A brittle, plastic-bonded ring magnet on a piston must sit without rattle, whatever its thickness tolerance. Your part takes up the play.

From the piston's shoulder, a nose 13 mm across stands 4 mm high. The magnet lies on the shoulder: 19.4 mm outside, 13.2 mm inside, 3.2 mm thick. A flat metal washer closes the nose's end, so 0.8 mm of height is left for you between magnet and washer. The whole stack slides in a 20 mm bore, and nothing soft may touch that wall. Surroundings are greased compressed air with some oil mist. The part is shut in for life. Plan for 3,000 a year.

Only 0.8 mm is left, so a 1 mm rubber ring is squeezed by a fifth, enough to press on the magnet without a hard spot. NBR stands the grease and oil.

Rubber keeps its volume, so it has to spread. A ring as wide as the magnet would swell to about 20.5 mm and rub the 20 mm bore. I cut it to 17 mm outside. Squeezed to 0.8 mm and filled out to the nose, it grows to about 17.7 mm and stays under the magnet's edge.

The inside is 13.2 mm, the same as the magnet's, so it drops over the nose. A flat ring in sheet thickness needs no mould: it is cut from 1 mm strip with a steel-rule die.

CAD program (build123d, mm):

```python
"""Magnet gasket."""

from build123d import *

MAGNET_BORE = 13.2
GASKET_D, GASKET_T = 17, 1  # smaller than the magnet, so that the squeezed rubber bulges clear of the bore


def half_section(points):
    """A turned piece's half section from (radius, z) points."""
    with BuildSketch(Plane.XZ, mode=Mode.PRIVATE) as section:
        Polygon(*points, align=None)
    return section.sketch


def ring_section(outside, bore, z0, z1):
    return half_section([(bore / 2, z0), (outside / 2, z0), (outside / 2, z1), (bore / 2, z1)])


outside = GASKET_D
bore = MAGNET_BORE
height = GASKET_T

with BuildPart() as ring:
    revolve(ring_section(outside, bore, 0, height))

result = ring.part
```
